A fork-mounted glazing robot has two identical upright plates along the middle of its base, 50 mm apart, and we need 160 a year. They hold the foot of the lift cylinder on a 20 mm pin at x 803, z 128 (x from the base's front face, z from its underside); it pushes down with up to 40 kN, shared by the two.

Each plate stands on the floor at z 8, between a front tube (rear face at x 50, 80 high with 6 mm corners) and a rear plate at x 1132, and lies against a mast 80 mm long centred at x 998, which it must steady up to about z 350. A battery bar crosses at x 476, z 198. Either plate must take a valve bank (four M8, 216 x 44, about x 1011, z 300), a control box (four M5, 192 x 164, about 1008, 290) and a charger (four M6, 180 x 60, about 960, 75).

This plate is a cylinder foot, a mast brace and a mounting wall in one, so I cut it as a single flat profile from 12 mm S355. Laser cutting gives the outline and the pin's hole, which is then reamed. The threaded holes start at 4.2 to 6.8 mm, too small for a clean laser cut in 12 mm plate, so the laser only marks their centres, and they are drilled and tapped.

Half the thrust is 20 kN. On a 20 mm pin in 12 mm of plate that is 83 MPa of bearing pressure. The push is downward, where 110 mm of plate lies between hole and floor, so 12 mm above the hole is enough.

The top edge runs at z 150, which passes 48 mm under the battery bar. Towards the front it falls to z 74, where the front tube's flat face ends and its corner begins. From x 885 the plate rises to z 400, through a 30 mm radius. That wall steadies the mast and has room for the valve bank and the control box. Both plates get every hole pattern, so there is only one part to cut and stock.

The part in build123d (millimetres):

```python
"""Spine, drawn lying flat: x is the brief's x, y is the brief's z, and the plate's thickness runs along z."""

import math
from build123d import *

PIN_D = 20
BASE_L = 1140
DECK = 80
FLOOR_T, SIDE_T, SPINE_T = 8, 8, 12
BUMPER_D = 50
BUMPER_R = 6
LIFT_FOOT = (803, 128)
SPINE_H, WALL_X, WALL_H = 150, 885, 400  # the spines rise into walls that carry valves and board
BATTERY_X = 476
CHARGER_AT, CHARGER_PITCH = (960, 75), (180, 60)  # both plates have these holes, though only one carries the charger
VALVES_AT = (1011, 300)
VALVES_PITCH = (216, 44)
BOARD_AT = (1008, 290)
BOX_LUGS = (192, 164)


def grid(at, pitch):
    return sorted({(at[0] + i * pitch[0] / 2, at[1] + k * pitch[1] / 2) for i in (-1, 1) for k in (-1, 1)})


def bore(d, *places):
    """Round holes in the sketch at hand."""
    with Locations(*places):
        Circle(d / 2, mode=Mode.SUBTRACT)


def around(*arcs):
    """A face bounded by arcs (x, y, radius) and their common tangents, anticlockwise. Radius 0 is a corner, a negative one a hollow."""
    lines = []
    for (x0, y0, r0), (x1, y1, r1) in zip(arcs, arcs[1:] + arcs[:1]):
        way = math.atan2(y1 - y0, x1 - x0) + math.asin((r0 - r1) / math.hypot(x1 - x0, y1 - y0))
        out = Vector(math.sin(way), -math.cos(way))
        lines.append(Edge.make_line(Vector(x0, y0) + out * r0, Vector(x1, y1) + out * r1))
    turns = [Edge.make_tangent_arc(a @ 1, a % 1, b @ 0) for a, b in zip(lines, lines[1:] + lines[:1]) if (a @ 1 - b @ 0).length > 1e-6]
    face = Face(Wire(lines + turns))
    return face if face.normal_at().Z > 0 else -face


with BuildPart() as spine:
    with BuildSketch():
        end = BASE_L - SIDE_T
        add(around((BUMPER_D, FLOOR_T, 0), (end, FLOOR_T, 0), (end, WALL_H, 0), (WALL_X + 15, WALL_H - 15, 15), (WALL_X - 30, SPINE_H + 30, -30), (BATTERY_X, SPINE_H, 0), (BUMPER_D, DECK - BUMPER_R, 0)))
        bore(PIN_D, LIFT_FOOT)
        bore(8, *grid(VALVES_AT, VALVES_PITCH))
        bore(6, *grid(CHARGER_AT, CHARGER_PITCH))
        bore(5, *grid(BOARD_AT, BOX_LUGS))
    extrude(amount=SPINE_T)

result = spine.part
```
